We need the rear half of the tall white cover of an indoor delivery robot. Datum: floor and vertical axis, x to the rear, mm.

- Front half: meets yours at x = 0. Skin radius there is 242 at z 259, 216 at 430, 212 at 600, 220 at 790 and 226 at 846, where a bevel starts that ends at radius 211, z 878. Its tongue reaches 4 past the joint, 2.15 under the skin.
- Light ring below: top at z 259, inner radius 240.5.
- Head plate: top at z 842, M4 threads at (76, ±186).
- Top cap: radius 206.5, z 858 to 895.
- Cargo door: slides behind you at up to 193.2 radius, ±139 wide, z 508 to 866 when shut, and sinks 315. Leave it visible, with the bin mouth (240 wide, z 545 to 835) open to guests.
- Badge: 242 × 156 × 2, centred at z 386, with two 3.9 pegs at y ±60.

It carries only its own weight and casual knocks. 2,000 a year.

The skin narrows at the waist and must match the front half, so this half is moulded in ABS and released along x. At 2,000 a year the mould also forms the tabs, laps and recess. The wall is 4 mm.

The edge stops 0.3 mm short of the joint plane. On the bevel the rebate cuts right through, so there the edge stops 4.5 mm short: the front half's tongue fills in and shows, and the seam steps sideways by about 4 mm. A rebate inside it takes the front half's tongue with 0.3 mm between their faces. At the foot, a 3 mm tongue drops behind the light ring at 240.2 mm radius and hides the joint.

The door opening spans 82 degrees, with its sill at z 516 and a bevel 32 high and 15 deep. Inside, everything is cut back to 195.5 mm radius over the door's path, which leaves the door 2.3 mm.

Two tabs rest on the head plate at z 842. Each has a slot for its M4 screw, open at the tip. The badge lies in a recess 1 mm deep, located by two tapered holes, about 4.4 mm at the narrow end.

The part in CadQuery (millimetres):

```python
"""Rear shell."""

import math
import cadquery as cq

WALL = 4  # shells
SEAM = 0.6
LAP = 4
SHELL = [(244.5, 250), (242, 259), (234, 292), (225, 345), (216, 430), (212.5, 520), (212, 600), (214, 700), (220, 790), (226, 846), (231, 890)]
RING_TOP = 259
TONGUE, TONGUE_R = 3, 240.2  # the shells' foot drops behind the light ring
RIM_Z, BEVEL_H, BEVEL_IN = 878, 32, 15
UNROLL_R = 210  # rim outlines are drawn flat and wrapped at this radius
SILL_Z, OPENING_HALF, SILL_CORNER, SHOULDER_CORNER = 516, 150, 42, 68
REAR_BORE = [(195.5, 240), (195.5, 740), (208.5, 850), (208.5, 900)]
BADGE = (242, 156)
BADGE_Z = 386
BADGE_SINK = 1
BADGE_PEG_Y = 60
TAB_T, TAB_W = 3, 18
HEAD_Z, HEAD_T = 838, 4
HEAD_TOP = HEAD_Z + HEAD_T
SHELL_TABS = [(76, -186), (76, 186)]
SIDES = (-1, 1)
MERIDIAN = cq.Plane(origin=(0, 0, 0), xDir=(-1, 0, 0), normal=(0, 1, 0))  # radius, height


def polar(r, angle, z=0):
    return cq.Vector(r * math.cos(math.radians(angle)), r * math.sin(math.radians(angle)), z)


def radius_at(rows, z):
    (r0, z0), (r1, z1) = next(pair for pair in zip(rows, rows[1:]) if z <= pair[1][1])
    return r0 + (r1 - r0) * (z - z0) / (z1 - z0)


def block(x0, x1, y0, y1, z0, z1):
    return cq.Workplane("XY", origin=(x0, y0, z0)).box(x1 - x0, y1 - y0, z1 - z0, centered=False)


def turned(points):
    """A body of revolution about z from (radius, height) corners."""
    return cq.Workplane(MERIDIAN).polyline(points).close().revolve(360, (0, 0), (0, 1))


def drum(rows):
    return turned([(0, rows[0][1]), *rows, (0, rows[-1][1])])


def barrel(rows, inset=0, past=0):
    """A smooth body of revolution; `past` lengthens it at both ends."""
    points = [(r - inset, z) for r, z in rows]
    (r0, z0), (r1, z1) = points[0], points[-1]
    ends = [(r1, z1 + past), (0, z1 + past), (0, z0 - past), (r0, z0 - past)]
    return (
        cq.Workplane(MERIDIAN)
        .spline(points)
        .polyline(ends if past else ends[1:3], includeCurrent=True)
        .close()
        .revolve(360, (0, 0), (0, 1))
    )


def window(size, z, corner, x0, x1, y=0, draft=1):
    """A rounded prism along x that widens outward; `size` holds at x1."""
    lean = (x1 - x0) * math.tan(math.radians(draft))
    inner = cq.Sketch().rect(size[0] - 2 * lean, size[1] - 2 * lean).vertices().fillet(corner - lean)
    outer = cq.Sketch().rect(size[0], size[1]).vertices().fillet(corner)
    return (
        cq.Workplane("YZ", origin=(x0, y, z))
        .placeSketch(inner, outer.moved(cq.Location(cq.Vector(0, 0, x1 - x0))))
        .loft(ruled=True)
    )


def pin(d, start, way, length, draft=1):
    """A drafted peg, boss or core pin, `d` across at its start."""
    return cq.Solid.makeCone(d / 2, d / 2 + length * math.tan(math.radians(draft)), length, cq.Vector(*start), cq.Vector(*way))


def wall_tabs(places, z):
    """Tabs that reach in from a wall along the mould's pull; each sits on two ribs at height z."""
    half = TAB_W / 2
    tab = (
        cq.Workplane("YZ", origin=(-7, 0, 0))
        .polyline([(-half, 0.9), (half, 0.9), (half, TAB_T - 0.08), (-half, TAB_T - 0.08)])
        .close()
        .workplane(offset=97)
        .polyline([(-half - 2, -0.2), (half + 2, -0.2), (half + 2, TAB_T + 1), (-half - 2, TAB_T + 1)])
        .close()
        .loft(ruled=True)
    )
    for y in (-3.5, 3.5):
        tab = tab.union(block(-7, 70, y - 0.75, y + 0.75, 0, 1.5))
    slot = (
        cq.Workplane("XY")
        .moveTo(0, -2.25)
        .threePointArc((2.25, 0), (0, 2.25))
        .lineTo(-8, 2.45)
        .lineTo(-8, -2.45)
        .close()
        .extrude(2 * TAB_T)
    )
    tab = tab.cut(slot)
    tabs = cq.Workplane("XY")
    for x, y in places:
        tabs = tabs.add(tab.translate((x, y, z)))
    return tabs


def rim_line():
    """Half of the shell's upper edge, unrolled."""
    end = math.radians(100) * UNROLL_R
    return (
        cq.Workplane("XY")
        .moveTo(0, SILL_Z)
        .lineTo(OPENING_HALF - SILL_CORNER, SILL_Z)
        .tangentArcPoint((OPENING_HALF, SILL_Z + SILL_CORNER), relative=False)
        .lineTo(OPENING_HALF, RIM_Z - SHOULDER_CORNER)
        .tangentArcPoint((OPENING_HALF + SHOULDER_CORNER, RIM_Z), relative=False)
        .lineTo(end, RIM_Z)
        .wire()
        .val()
    )


def above_rim(depth=0):
    """All that lies above the shell's bevelled rim, sunk into it by `depth`."""
    line, steps = rim_line(), 44
    half = []
    for k in range(steps + 1):
        at, along = line.positionAt(k / steps), line.tangentAt(k / steps)
        half.append((math.degrees((at.x + depth * along.y) / UNROLL_R), at.y - depth * along.x, radius_at(SHELL, at.y - BEVEL_H) - 0.6 * depth * along.x))
    edge = [(-a, z, r) for a, z, r in half[:0:-1]] + half
    spread = [100 * k / steps for k in range(-steps, steps + 1)]
    rings = [
        [polar(420, a, 1000) for a in spread],
        [polar(r + BEVEL_IN / 3, a, z - BEVEL_H * 4 / 3) for a, z, r in edge],
        [polar(r - BEVEL_IN, a, z) for a, z, r in edge],
        [polar(170, a, z) for a, z, r in edge],
        [polar(30, a, 450) for a in spread],
    ]
    wires = [
        cq.Wire.assembleEdges([
            cq.Edge.makeSpline(ring, parameters=list(range(len(ring)))),
            cq.Edge.makeLine(ring[-1], ring[0]),
        ])
        for ring in rings
    ]
    return cq.Solid.makeLoft(wires, True)


def shell_room(wall):
    """The hollow of the shell."""
    return (
        barrel(SHELL, wall, past=60)
        .intersect(drum([(TONGUE_R + 1.2 - wall, 180), (TONGUE_R + 1.2 - wall, 960)]))
        .cut(above_rim(wall))
    )


def lap_cut(rows, wall):
    """What the side seams take from the rear half: it is rebated for the front's inner tongue."""
    rebate = barrel(rows, wall / 2 - 0.15, past=5).cut(block(LAP + 0.5, 310, -310, 310, -10, 960))
    return block(-300, SEAM / 2, -300, 300, 0, 950).union(rebate)


def shell_half():
    tabs = wall_tabs(SHELL_TABS, HEAD_TOP)
    foot = RING_TOP - TONGUE
    return (
        barrel(SHELL)
        .cut(above_rim())
        .cut(shell_room(WALL).cut(tabs))
        .cut(drum(REAR_BORE).cut(tabs))
        .cut(lap_cut(SHELL, WALL))
        .cut(turned([(0, 200), (260, 200), (260, RING_TOP), (TONGUE_R, RING_TOP), (TONGUE_R, foot), (0, foot)]))
    )


shell = shell_half()
shell = shell.cut(window((BADGE[0] + 4, BADGE[1] + 4), BADGE_Z, 10, 165, 240).cut(barrel(SHELL, BADGE_SINK)))
for side in SIDES:
    shell = shell.cut(pin(4.2, (195, side * BADGE_PEG_Y, BADGE_Z), (1, 0, 0), 25, 0.5))

result = shell
```
